- Back of a robot's turning head. It holds the face in front and sits on the neck.
- Datum: the face's middle height on the neck's axis; x left, y rear, z up.
- The face's frame ends at y = -29 as an ellipse of 306 x 144 mm. A lip of 299 x 137.6 mm reaches 3 mm further back. The frame has holes for 2.9 mm thread-forming screws at (x, z) = (±131, 0), (0, 54) and (±62, -50).
- The neck, 38 mm across, enters from below. Its flange, 5 mm thick, has a rear face at y = 18 and 4 mm holes at x = ±25, z = -44; screws come from the front.
- Load: 80 N pulled at the head's side edge, 12 N m about the neck.
- From the front no screw may show.
- Visitors touch it. 150 a year.

Five screw seats and two bosses have to grow out of a closed, rounded back. That is a moulding job, in ABS with a 2.5 mm wall, painted. The dome is 92 mm deep and narrows all the way to the rear, so it leaves the tool in one straight pull.

The face is screwed on from behind. Each screw runs down a tube to a seat 3 mm from the rim, so a 13 mm screw has 10 mm left for the frame.

The neck's flange lies against two bosses at y = 18. The 12 N m on screws 50 mm apart pull one of them with 245 N. A rearward pull also acts 44 mm above the screws, and tips the head until the rear edge of the neck's hole, 16 mm below them, bears on the neck with 80 x 44 / 16 = 220 N. With the 80 N itself that makes 300 N on the two screws, so the worse one takes 245 + 150 = 395 N. Over the 8 mm of a 3.5 x 13 mm screw that pass the flange, that is about 4.5 MPa of shear, and 14 MPa in the boss's 6.6 mm end.

The neck's hole, 38.5 mm, lies across the direction of pull. A side core for it would complicate the tool, so it is cut afterwards in a jig.

The part in FreeCAD (millimetres):

```python
"""Head shell."""

import FreeCAD as App
import Part
from FreeCAD import Vector
import math

SIDES = (1, -1)  # left, right
DRAFT = 1  # of ribs and bosses in the mouldings
PILOT = {2.2: 1.7, 2.9: 2.3, 3.5: 2.8}  # for thread-forming screws
HEAD_HALF = 153
HEAD_HIGH = 72
HEAD_SPLIT = -29
HEAD_DEPTH, HEAD_WALL = 92, 2.5  # behind the split
HEAD_SCREWS = [(-131, 0), (131, 0), (0, 54), (-62, -50), (62, -50)]  # from behind
MOUNT_Y = 18
MOUNT_SCREWS = [(s * 25, -44) for s in SIDES]
NECK_HOLE, NECK_HOLE_DEPTH = 38.5, 20


def tan(degrees):
    return math.tan(math.radians(degrees))


def head_dome(inset):
    """The back of the head, about the middle of the face."""
    turns = [math.radians(a) for a in (5, 15, 25, 35, 45, 55, 65, 75, 85)]
    low, high = math.sin(turns[0]), math.sin(turns[-1])
    wires = []
    for t in turns:
        size = math.cos(t) / math.cos(turns[0])
        back = HEAD_SPLIT + (HEAD_DEPTH - inset) * (math.sin(t) - low) / (high - low)
        ellipse = Part.Ellipse(
            Vector((HEAD_HALF - inset) * size, back, 0),
            Vector(0, back, (HEAD_HIGH - inset) * size),
            Vector(0, back, 0),
        )
        wires.append(Part.Wire([ellipse.toShape()]))
    return Part.makeLoft(wires, True, False, False, 8)


TO_REAR = Vector(0, 1, 0)


def drafted(d, length, base):
    """A boss or a core pin towards the rear, with its small end at the base."""
    return Part.makeCone(d / 2, d / 2 + length * tan(DRAFT), length, base, TO_REAR)


def cored(d, length, base):
    """A pilot hole for a thread-forming screw, with its mouth at the base."""
    return Part.makeCone(d / 2 + 0.05, d / 2 + 0.05 - length * tan(0.6), length, base, TO_REAR)


def head_fittings():
    """Tubes for the screws, and two bosses for the mount."""
    fittings = [drafted(10.4, HEAD_DEPTH, Vector(x, HEAD_SPLIT, z)) for x, z in HEAD_SCREWS]
    for x, z in MOUNT_SCREWS:
        base = Vector(x, MOUNT_Y, z)
        boss = drafted(6.6, HEAD_DEPTH / 2, base)
        fittings.append(boss.cut(cored(PILOT[3.5], HEAD_DEPTH / 2, base)))
    return fittings[0].multiFuse(fittings[1:])


def head_screw_holes():
    pins = []
    for x, z in HEAD_SCREWS:
        pins.append(drafted(3.3, 3, Vector(x, HEAD_SPLIT, z)))
        pins.append(drafted(6.8, HEAD_DEPTH, Vector(x, HEAD_SPLIT + 3, z)))
    return pins[0].multiFuse(pins[1:])


head = head_dome(0).cut(head_dome(HEAD_WALL))
head = head.fuse(head_fittings().common(head_dome(HEAD_WALL / 2))).removeSplitter()
head = head.cut(head_screw_holes())
head = head.cut(Part.makeCylinder(NECK_HOLE / 2, NECK_HOLE_DEPTH, Vector(0, 0, -HEAD_HIGH)))

result = head.removeSplitter()
Part.show(result)
```
